Inside a robot hand's fingers and thumb, thin sensor leads end on solder pads. Every bend of the finger tugs at them, and the joints must not feel it. I need something small that grips the lead just ahead of its pads.

Take the lead's axis as datum. The lead is a bundle of four silicone-insulated wires, about 1.3 mm across, running parallel to a flat metal wall 1.5 mm away. Along the lead there is room for 4 mm, and to its left and right for 2.7 mm from the axis. Opposite the wall, a finger's steel link moves past only 1.7 mm from the axis, and it has 0.2 mm of side play. The lead is threaded in before it is soldered. Nothing may cut or chafe the insulation. Dry, indoors; 3,000 a year.

Something soft has to hold the bundle and pass its pull to the wall. Silicone, pressed in a mould, does not chafe the wires' insulation, and it can be bonded to the metal with silicone adhesive.

The clip is a plain block, 2.7 × 3 mm across and 2 mm along the lead. One 3 × 2 mm face is the bonding face. The bore's axis lies 1.5 mm from it, so the lead runs just where it is wanted. The opposite face lies 1.2 mm from the axis and always looks away from the wall. In a finger, a full 3 × 3 mm block would end only 0.2 mm from the steel link, and the link's side play uses that up, so the two could rub. With 0.3 mm less rubber on that side the gap is 0.5 mm, of which the side play leaves 0.3 mm.

The 1.3 mm bore matches the bundle and leaves 0.85 mm of rubber round it, or 0.55 mm on the side away from the wall. It is closed, without a slit: the lead is threaded through before soldering, and a closed ring cannot open under a tug. But a bore just as wide as the bundle does not squeeze it, and by itself would let the lead slip through. So once the lead is threaded and its length is set, the bore is filled over its whole 2 mm with a free-flowing grade of the silicone adhesive, which runs between the wires and bonds them to the block. The block has no undercut, so many can be pressed in one simple mould.

CAD program (OpenSCAD, mm):

```openscad
// Lead clip.

$fn = 96;

CLIP_W = 3;
CLIP_T = 2;
CLIP_BORE = 1.3;  // as wide as the lead, and filled with silicone adhesive once that is threaded
LINK_RELIEF = 0.3;  // off the face that looks away from the wall, to clear a finger's link

eps = 0.01;

// Grips a lead ahead of its solder pads
module clip(width) {
    difference() {
        translate([LINK_RELIEF - width / 2, -CLIP_W / 2, -CLIP_T / 2])
            cube([width - LINK_RELIEF, CLIP_W, CLIP_T]);  // its +x face is bonded to the wall
        cylinder(d = CLIP_BORE, h = CLIP_T + 2 * eps, center = true);
    }
}

clip(CLIP_W);
```
